- Link between the shoulder and elbow joints of a robot arm. 2,000 a year.
- Its ends enter two ports that face each other, 268 mm from face to face. Each port is bored Ø90, 7 mm deep.
- In each port an M3 locating screw sticks 2.5 mm into the bore, 4 mm behind the face. Both screws are on the same side.
- Split collars, bore Ø86.1 and 30 mm long, are bonded round the link at both ends. They must bear on the port faces and carry the load into them.
- Supply and bus wires run through the middle, with bonded tie mounts 50 mm from each port face.
- Load: up to 300 N m, bending or twisting, when a brake catches. The tool's position depends on its stiffness.
- Indoors, splash and dust.

A round tube takes bending in any direction and twist alike, and leaves room for the wires. It is turned from thick 6061-T6 tube, since the ends must stand larger than the middle.

The barrel is Ø86 with a Ø78 bore. At 300 N m it bends at 300,000 / 20,200 = 15 MPa, far below yield, so the 4 mm wall is there for stiffness.

Each end has a Ø89.96 flange that centres in the port. It stands 2 mm above the barrel, so the collar is trapped behind it even if the bond fails. The flange is 6.9 mm long in a 7 mm bore, which makes the collar bear on the port face first. Overall length is 282 mm.

A notch 3.1 mm wide and 4.8 mm long, open to the end, takes each locating screw. The two notches are in line, so both joints are clocked alike.

The model, in build123d:

```python
"""Arm tube. z runs along it from one end, which lies 7 mm inside its port: the two port faces are at z = 7 and z = 275."""

from types import SimpleNamespace
from build123d import *

UPPER_ARM = 408
LARGE = SimpleNamespace(
    name="Large", barrel_d=118, neck_d=116, port=70, out=70.5, mouth=-60.5, blend=1.5, arch_top=-27, arch_r=45, arch_slope=35,
    rim=44.5, lip_d=None, top=81, bead_d=122.5, cap_wall=2.5, cap_edge=9, post_circle=100, posts=(45, 135, 225, 315), recess_d=11,
    rim_d=115, rim_t=3,
    # spigot and pillars of the cap, posts of the encoder board, and the seam band's foot
    cap_seat=116, pillar=28, top_post=12, low_post=17, reader_posts=(60, 180, 300), band_foot=1.5,
    # seam
    flange_t=6, seam_circle=99, seam_count=12, seam_m=4, seam_screw=14, seam_depth=10.5, key_d=8.6, twist=10,
    spigot_d=90, spigot=7, port_room_d=80, lock_m=3, lock_screw=12, lock_at=4, lock_seat=54.5, hub_d=88,
    # strain wave unit, size 25
    size=25, ratio=121, rated=133, peak=207, speed=223, gear_d=110, spline_d=85, pitch_d=64, pilot_d=68, race_d=89, brim_d=87,
    spline=-59, spline_t=10, race=-48, brim_t=3.5, shoulder=-25, gear_m=4, gear_screw=30, gear_depth=9.5, gear_circle=102, gear_count=12,
    spline_circle=77, spline_count=16, cam_m=3, cam_screw=10, cam_circle=28, cam_web=4, nose=-50,
    # motor, bearings and seal (bore, outside, width)
    stator_d=85, stator_bore=52, rotor_bore=35, stack=(-8.5, 14.5), winding=6.5, front_bearing=(35, 47, 7), rear_bearing=(30, 42, 7), tube_bearing=(17, 23, 4), seal=(35, 47, 7),
    plate_d=93, plate_t=9, sleeve_d=94, sleeve_bore=82, room_d=109, floor=-11, deck=26, shaft_bore=21, tail_flats=27, deck_circle=100, wave_w=2, preload=40,
    # slip clutch of the brake: two nested disc springs (outside, bore, thickness, free height), pressed 0.7 to 305 N, and DIN 471 circlips;
    # it slips at 220 N m at the joint, twice the shoulder's 108 N m with 5 kg at full reach, and is tested for 160 to 300 on the bench
    disc=(46.5, 30.5, 0.6, 1.5), discs=2, disc_gap=1.4, clutch_d=47, washer_t=1.5, clip_t=1.5, clip_groove=28.6, clip_back=3.5, clip_lug=5,
    # brake, encoders, boards and cable way
    pin_r=44, pin_angle=108, spokes=6, ring_d=65, pole_pairs=64, tube_d=19, tube_bore=14, board_d=108, way_r=12, lead_r=9, lead_angle=256, data_angle=285, reader_angle=285, bush_bore=12,
    ring_clip=SimpleNamespace(clip_t=1, clip_groove=16.2, clip_back=2.3, clip_lug=3.8),
    # sockets of the drive board (x, y, the way the mouth faces)
    sockets=dict(tube=(0, 31, 270), port=(22, -21, 40), tube_can=(15, 21, 235), port_can=(31, 19, 310), motor=(-28, -15, 270), brake=(-20.5, 39, 75), fused=(3, -28, 90)),
    # free lengths of the leads to them
    tails=dict(tube=32, port=32, fused=29, tube_can=24, port_can=24, motor=80, brake=22, data=18), motor_wire="AWG16 PTFE", amps=12,
    # slack turn of the harness behind the port (angle, radius, depth)
    loop=((35, 32, 18), (80, 32, 15), (130, 30, 10), (180, 28, 7), (235, 27, 10), (290, 24, 16), (335, 13, 16), (0, 2, 8)),
)
SMALL = SimpleNamespace(
    name="Small", barrel_d=77, neck_d=75, port=48, out=54.5, mouth=-45, blend=2, arch_top=-24, arch_r=49, arch_slope=45,
    rim=30, lip_d=78.6, top=60, bead_d=81, cap_wall=2, cap_edge=5, post_circle=63, posts=(60, 180, 300), recess_d=9,
    rim_d=75, rim_t=4.5,
    # spigot and pillars of the cap, and posts of the encoder board; the seam band stands on the flange's full rim
    cap_seat=76.6, pillar=27, top_post=9, low_post=16, reader_posts=(40, 220, 320), band_foot=0,
    # seam
    flange_t=5.5, seam_circle=62, seam_count=8, seam_m=3, seam_screw=12, seam_depth=8, key_d=6.8, twist=12,
    spigot_d=55, spigot=6, port_room_d=48, lock_m=2.5, lock_screw=10, lock_at=3.5, lock_seat=34.8, hub_d=53,
    # strain wave unit, size 14
    size=14, ratio=101, rated=13.5, peak=34, speed=237, gear_d=70, spline_d=50, pitch_d=36, pilot_d=38, race_d=53, brim_d=53,
    spline=-46, spline_t=6, race=-37.5, brim_t=2.5, shoulder=-22.5, gear_m=3, gear_screw=20, gear_depth=7, gear_circle=64, gear_count=8,
    spline_circle=44, spline_count=8, cam_m=2, cam_screw=8, cam_circle=16, cam_web=3, nose=-40,
    # motor, bearings and seal (bore, outside, width)
    stator_d=50, stator_bore=31, rotor_bore=22, stack=(-10.5, 2.5), winding=3.5, front_bearing=(20, 32, 7), rear_bearing=(20, 27, 4), tube_bearing=(10, 15, 4), seal=(20, 28, 4),
    plate_d=57, plate_t=7.5, sleeve_d=58, sleeve_bore=48, room_d=70, floor=-11, deck=9, shaft_bore=12, tail_flats=18, deck_circle=61, wave_w=1.2, preload=20,
    # slip clutch of the brake: one disc spring (outside, bore, thickness, free height), pressed 0.5 to 80 N, and DIN 471 circlips;
    # it slips at 33 N m at the joint, against 12 N m with 5 kg 100 mm off the flange, and is tested for 20 to 50 on the bench
    disc=(31.7, 20.4, 0.4, 1.1), discs=1, disc_gap=0.6, clutch_d=32, washer_t=0.8, clip_t=1.2, clip_groove=19, clip_back=2.6, clip_lug=4,
    # brake, encoders, boards and cable way
    pin_r=26.5, pin_angle=120, spokes=4, ring_d=34, pole_pairs=32, tube_d=11, tube_bore=8, board_d=69, way_r=9, lead_r=6, lead_angle=256, data_angle=90, reader_angle=87, bush_bore=7,
    ring_clip=SimpleNamespace(clip_t=1, clip_groove=9.6, clip_back=1.8, clip_lug=3.3),
    # sockets of the drive board (x, y, the way the mouth faces)
    sockets=dict(tube=(2, -23, 90), port=(14, -18, 50), tube_can=(11, 14, 235), port_can=(22, 16, 290), motor=(-17, -9, 270), brake=(-19.5, 18.5, 85)),
    # free lengths of the leads to them
    tails=dict(tube=26, port=26, tube_can=18, port_can=18, motor=68, brake=22, data=18), motor_wire="AWG22 PTFE", amps=2,
    # slack turn of the harness behind the port (angle, radius, depth)
    loop=((55, 18, 14), (110, 18, 11), (165, 15, 7), (220, 11, 7), (260, 4, 6)),
)
CAP_PLAY = 0.2
BAND_T = 1
SLIDER_T = 1
FIT, GLUE, LEAD_IN = 0.04, 0.1, 0.5  # play of a pilot, play of a bonded seat, chamfer
PLATE_WEB = 2
REAR_T = 7
REAR_LIP = 1
WAVE_GAP = 1.5
PIN_HEAD = 2
GUIDE_H = 10
STAR_T = 2
STAR_GAP = 0.5
CLIP_PLAY = 0.1
RING_T = 4.9
RING_GAP = 1.6
BOARD_T = 1.6
for j in (LARGE, SMALL):
    j.step_d = j.neck_d - 2 * (BAND_T + SLIDER_T)
    j.front = j.shoulder + j.plate_t  # back of the front plate
    j.front_seat = j.shoulder + PLATE_WEB  # floor of its bearing's seat
    j.collar = j.front_seat + j.front_bearing[2]  # the shaft's shoulder behind that bearing
    j.rear = j.deck + REAR_T  # top of the rear plate
    j.rear_seat = j.rear - REAR_LIP - WAVE_GAP - j.rear_bearing[2]
    j.star = j.deck + GUIDE_H + PIN_HEAD + STAR_GAP
    j.washers = (j.star - j.washer_t, j.star + STAR_T)
    j.clips = (j.washers[0] - j.disc_gap - j.clip_t, j.washers[1] + j.washer_t)
    j.disc_free = j.disc[3] + (j.discs - 1) * j.disc[2]  # free height of the stack
    j.motor_ring = j.clips[1] + j.clip_t
    j.tail_d, j.tail = j.rear_bearing[0], j.motor_ring + RING_T
    j.reader = j.rear + j.low_post  # underside of the encoder board
    j.output_ring = j.reader + BOARD_T + RING_GAP
    j.board = j.rear + j.pillar  # underside of the drive board
    j.boss = j.board + BOARD_T + j.top_post  # underside of the cap's screw seats
    j.tube_from, j.tube_to = -j.out + 2.5, j.output_ring + RING_T + 0.5
    j.web = -j.out + 0.5  # seat of the output screws
    j.race_depth = j.web + j.gear_screw + 1 - j.spline - j.spline_t  # of their threads in the reducer
    j.journal, j.tube_seat = j.tube_bearing[0], j.tail - j.tube_bearing[2]  # the cable tube's turned ends, and the floor of its bearing's seat
    j.ring_groove = (j.output_ring - j.ring_clip.clip_t, j.output_ring + CLIP_PLAY)  # for the circlip under the output encoder's ring
    j.gasket_d = j.cap_seat - 2 * CAP_PLAY
    j.band = j.rim_t - j.out  # the seam band's lower edge
    j.bracket = (j.bush_bore / 2 - 0.5, j.board_d / 2 - j.way_r + 3)  # outer faces of its two tie eyes
    j.bracket_screws = (j.bracket[0] + 7.5, j.bracket[1] - 7.5)
ARM_D, ARM_BORE = 86, 78
ARM_FLANGE = LARGE.spigot - GLUE  # ends just inside the port, so that the collar bears on the port's face
ARM_LENGTH = UPPER_ARM - 2 * (LARGE.port - LARGE.spigot)
DOWN = (Align.CENTER, Align.CENTER, Align.MAX)
FLIP = Rot(180, 0, 0)


def broken(corners):
    """A turned outline of (diameter, z) or (diameter, z, chamfer) corners, as (radius, z) points."""
    points = [Vector(c[0] / 2, c[1]) for c in corners]
    out = []
    for k, (corner, p) in enumerate(zip(corners, points)):
        sides = (points[k - 1], points[(k + 1) % len(points)])
        out += [p + (q - p).normalized() * corner[2] for q in sides] if len(corner) > 2 else [p]
    return [(round(p.X, 4), round(p.Y, 4)) for p in out]


def section(corners):
    """The half section of a turned outline, to be revolved about z."""
    with BuildSketch(Plane.XZ) as sketch:
        with BuildLine():
            Polyline(broken(corners), close=True)
        make_face()
    return sketch.sketch


def notch_sizes(j):
    """Width of the notch for the locating screw, and how far its floor lies inside the port."""
    return j.lock_m + 0.1, j.lock_at - j.lock_m / 2 - 0.3


def lock_notch(j):
    width, floor = notch_sizes(j)
    with BuildPart() as notch:
        with Locations((j.spigot_d / 2 - 3, 0, -floor)):
            Box(10, width, j.spigot, align=DOWN)
    return notch.part


def arm_tube_outline():
    d, lap = LARGE.spigot_d - FIT, ARM_FLANGE
    return [(ARM_BORE, 0, LEAD_IN), (d, 0, LEAD_IN), (d, lap), (ARM_D, lap), (ARM_D, ARM_LENGTH - lap), (d, ARM_LENGTH - lap), (d, ARM_LENGTH, LEAD_IN), (ARM_BORE, ARM_LENGTH, LEAD_IN)]


with BuildPart() as part:
    revolve(section(arm_tube_outline()), Axis.Z)
    with Locations(Pos(0, 0, LARGE.spigot), Pos(0, 0, ARM_LENGTH - LARGE.spigot) * FLIP):
        add(lock_notch(LARGE), mode=Mode.SUBTRACT)

result = part.part
```
